One of two side plates that join a robot's forearm to its pitching wrist, this one carries the bearing on the cable side. From the pitch axis and the plate's inner plane, the forearm's end face is 196 mm behind, with three M8 screws at heights -44, 28 and 52 mm and 6 mm dowels at -32 and 40, all 8 mm outward; the bearing, 30 × 47 × 9 mm, starts at the inner plane and is preloaded from outside by a 70 mm cap with four M4 on a 58 mm circle. A lid lies 17 mm out, and under it a 6 mm cable bundle runs from height 46 at the axis to the forearm's cable way at height 0. Seven M4 hold the lid, 188 mm behind the axis at heights 73, -24 and -64, 122 mm behind at 68 and -57, and 62 mm behind at 63 and -50, with three M3 172 mm behind at 47, 24 and -20. Five more M4 hold a round cover over the axis, on a 120 mm circle at 90, 150, 210, 270 and 330 degrees, counted from straight ahead over the top. A ring on the wrist sweeps 3 mm past the inner plane beyond 75 mm radius, and 5 mm past it beyond 84 mm. The bearing load is 0.5 kN; 12 a year, outdoors.

The preload shapes the bearing seat. The outer ring has to slide when the cap pushes it, so the bore runs through without a floor and has a light fit. A recess 4 mm deep lets the cap lie flush under the lid.

I mill the plate from 6061, using the full 17 mm so that M8 threads and dowels fit into its end. The load there is 0.5 × 196 = 98 N·m, about 1 kN between the outer screws. A jig takes the plate by the bearing seat when the end is drilled, so the dowels bring the seat into line with the other plate.

The middle is pocketed 13 mm deep, leaving a 4 mm floor, which saves weight and gives the cables room. A channel 17 mm wide brings them in from the axis, and one 28 mm wide leads to the forearm. A 4 mm relief on the inner face clears the wrist's ring where it sweeps 3 mm past; the plate's front corner ends at 81 mm radius, short of where the ring sweeps 5 mm.

CAD program (FreeCAD, mm):

```python
"""Cable plate. x runs forward and z up; the pitch axis is at x = 532, z = 0, the inner plane at y = 60, and +y is outward."""

import FreeCAD as App
import Part
from FreeCAD import Vector
import math


def polar(r, angle, at=(0, 0)):
    return (at[0] + r * math.cos(math.radians(angle)), at[1] + r * math.sin(math.radians(angle)))


def circle_of(count, pcd, start=0, at=(0, 0)):
    return [polar(pcd / 2, start + 360 * k / count, at) for k in range(count)]


def grid(us, vs):
    return [(u, v) for u in us for v in vs]


TIGHT = 0.01
LEAD_IN = 0.5
FOREARM = 532
BOX_X = (168, 336)
BOX_Z = (-71, 79)
BOX_Y = 77
FAR_PLATE_Y = 60
WRIST_R = 68
WORM_MOUTH = 44
FAR_PLATE_SCREWS = [(68, -44), (68, 28), (68, 52)]
FAR_PLATE_DOWELS = [(68, -32), (68, 40)]
PRELOAD_CAP_Y = 73
PRELOAD_CAP_D = 70
PRELOAD_SCREWS = circle_of(4, 58, 45)
COIL_EXIT_Z = 46
SMALL_LID_SCREWS = grid([360], (47, 24, -20))
PLATE_LID_SCREWS = [(344, 73), (344, -24), (344, -64), (410, 68), (410, -57), (470, 63), (470, -50)]
WRIST_COVER_SCREWS = circle_of(6, 120, 30)
NOSE_FACE = 75
INWARD = Vector(0, -1, 0)
FORWARD = Vector(1, 0, 0)


def at(u, v, y=0):
    return Vector(u, y, v)


def corner(before, here, after, radius):
    """The start, middle and end of the arc that rounds a corner."""
    a = (before - here).normalize()
    b = (after - here).normalize()
    half = a.getAngle(b) / 2
    inward = (a + b).normalize()
    reach = radius / math.tan(half)
    return (here + a * reach, here + inward * (radius / math.sin(half) - radius), here + b * reach)


def outline(*parts):
    """A face in the plane y = 0, from points (p,) and arcs (start, middle, end) joined by lines."""
    edges = []
    for before, part in zip([parts[-1], *parts], parts):
        if before[-1].distanceToPoint(part[0]) > 1e-6:
            edges.append(Part.LineSegment(before[-1], part[0]).toShape())
        if len(part) == 3:
            edges.append(Part.Arc(*part).toShape())
    return Part.Face(Part.Wire(edges))


def rect(u0, u1, v0, v1, r):
    p = [at(u0, v0), at(u1, v0), at(u1, v1), at(u0, v1)]
    return outline(*(corner(p[k - 1], p[k], p[(k + 1) % 4], r) for k in range(4)))


def slot(u0, u1, v, wide):
    """A slot along x between two centres."""
    r = wide / 2
    return outline((at(u1, v - r), at(u1 + r, v), at(u1, v + r)),
                   (at(u0, v + r), at(u0 - r, v), at(u0, v - r)))


def pad(face, start, end):
    return face.translated(Vector(0, start, 0)).extrude(Vector(0, end - start, 0))


def drill(points, d, deep, level):
    """Holes into a face that looks outward."""
    return [Part.makeCylinder(d / 2, deep, at(u, v, level), INWARD) for u, v in points]


def drill_end(points, d, deep):
    """Holes into the rear end."""
    return [Part.makeCylinder(d / 2, deep, Vector(BOX_X[1], y, z), FORWARD) for y, z in points]


def moved(points, by):
    return [(u + by[0], v + by[1]) for u, v in points]


WRIST = (FOREARM, 0)


def side_plate_outline():
    rear, (low, top) = BOX_X[1], BOX_Z
    mouth = FOREARM + WORM_MOUTH
    wrist = at(*WRIST)
    r = WRIST_R - 2.5

    # the lower edge runs into the wrist's disc with a 12 mm fillet
    bend, end = at(rear + 22, low), at(FOREARM, -50)
    along = (end - bend).normalize()
    down = Vector(along.z, 0, -along.x)
    drop = (end - wrist).dot(down) + 12
    centre = wrist + down * drop - along * math.sqrt((r + 12) ** 2 - drop ** 2)
    to_wrist = (wrist - centre).normalize()
    on_edge = centre - down * 12
    on_disc = centre + to_wrist * 12
    middle = centre + (to_wrist - down).normalize() * 12

    step = at(FOREARM + math.sqrt(r ** 2 - 16 ** 2), 16)
    inside = at(mouth, 16)
    front = at(mouth, 69)
    crest = at(FOREARM - 30, 69)
    shoulder = at(rear + 22, top)
    return outline(
        (at(rear, low),),
        corner(at(rear, low), bend, end, 20),
        (on_edge, middle, on_disc),
        (on_disc, at(*polar(r, -30, WRIST)), step),
        corner(step, inside, front, 10.5),
        corner(inside, front, crest, 2.9),
        corner(front, crest, shoulder, 20),
        corner(crest, shoulder, at(rear, top), 20),
        (at(rear, top),),
    )


side = pad(side_plate_outline(), FAR_PLATE_Y, BOX_Y)

cuts = [pad(slot(BOX_X[1] - 20, FOREARM - 56, 0, 28), BOX_Y - 13, BOX_Y)]  # cable way
cuts += drill(PLATE_LID_SCREWS + moved(WRIST_COVER_SCREWS[1:], WRIST), 4, 9, BOX_Y)
ring_way = Part.makeBox(70, 4, 60, at(FOREARM + 10, 30, FAR_PLATE_Y))
nose = Part.makeCylinder(NOSE_FACE - 1, 4, at(*WRIST, FAR_PLATE_Y), Vector(0, 1, 0))
cuts.append(ring_way.cut(nose))  # the slip ring passes here
cuts += drill(SMALL_LID_SCREWS, 3, 6, BOX_Y)
cuts += drill_end(FAR_PLATE_SCREWS, 8, 18)
cuts += drill_end(FAR_PLATE_DOWELS, 5.98, 9)

cuts.append(pad(rect(368, FOREARM - 66, -44, 58, 12), BOX_Y - 13, BOX_Y))
cuts.append(pad(slot(FOREARM - 80, FOREARM + 12, COIL_EXIT_Z, 17), BOX_Y - 10, BOX_Y))  # the cables come in from the axis here
cuts += drill([WRIST], PRELOAD_CAP_D + 0.5, BOX_Y - PRELOAD_CAP_Y, BOX_Y)

# a light fit with no floor: the preload cap pushes the bearing's outer ring along it
bore = 47 - TIGHT
cuts.append(Part.makeCone(bore / 2 + LEAD_IN, bore / 2, LEAD_IN, at(*WRIST, PRELOAD_CAP_Y), INWARD))
cuts += drill([WRIST], bore, PRELOAD_CAP_Y - LEAD_IN - FAR_PLATE_Y, PRELOAD_CAP_Y - LEAD_IN)
cuts += drill(moved(PRELOAD_SCREWS, WRIST), 4, 9.5, PRELOAD_CAP_Y)

for tool in cuts:
    side = side.cut(tool)

result = side.removeSplitter()
Part.show(result)
```
